Two lengths of air bellows meet end to end on the back of a glove's finger, and this piece joins them into one airtight vessel for -55 to 120 kPa. Their necks are of a polypropylene-based elastomer, 9 mm outside with a 0.5 mm wall. They start 0.4 mm either side of the joint's middle and run to 3.25 mm, where the folds begin. A stiff collar with a 9 mm bore closes round both necks over that length. Axial load reaches 18.5 N, and air must pass freely to the finger's far end. 270,000 are needed a year.

Each neck has to seal over less than 3 mm, so I weld it instead of clamping it. That settles the material: polypropylene fuses with the necks' own base resin. Each side has an 8 mm seat, 2.85 mm long. Its 72 mm² of weld carries 18.5 N at 0.26 MPa.

Between the seats stands a ring 8.8 mm across and 0.8 mm wide. It stops both necks at the right depth and still clears the collar's bore. The ends run 0.4 mm beyond the necks as a chamfer, over which the soft elastomer slides on.

The bore is 5.6 mm, leaving a 1.2 mm wall that keeps the necks round inside the collar. It narrows slightly toward the middle, so two core pins draw out from the ends. The mould parts at the stop ring and is gated there, which keeps flash off the welded seats.

The model, in CadQuery:

```python
"""Coupler."""

import cadquery as cq

BELLOWS_WALL = 0.5
LAND_R = 4.5
COLLAR_L = 6.5
LEG_PLAY = 0.1
NIPPLE_BORE = 5.6
STOP_L = 0.8
LEAD_IN = 0.4
NIPPLE_R = LAND_R - BELLOWS_WALL


def turned(points):
    """A body of revolution about Z from (r, z) corners."""
    return cq.Workplane("XZ").polyline(points).close().revolve(360, (0, 0), (0, 1))


def nipple_line():
    """(r, z) from a collar's middle: the neck's stop, and the seat that it is welded to."""
    return [
        (LAND_R - LEG_PLAY, STOP_L / 2),
        (NIPPLE_R, STOP_L / 2),
        (NIPPLE_R, COLLAR_L / 2),
        (NIPPLE_R - LEAD_IN, COLLAR_L / 2 + LEAD_IN),
        (NIPPLE_BORE / 2, COLLAR_L / 2 + LEAD_IN),
    ]


half = nipple_line()

result = turned([*half, (NIPPLE_BORE / 2 - 0.06, 0), *((r, -z) for r, z in half[::-1])])
```
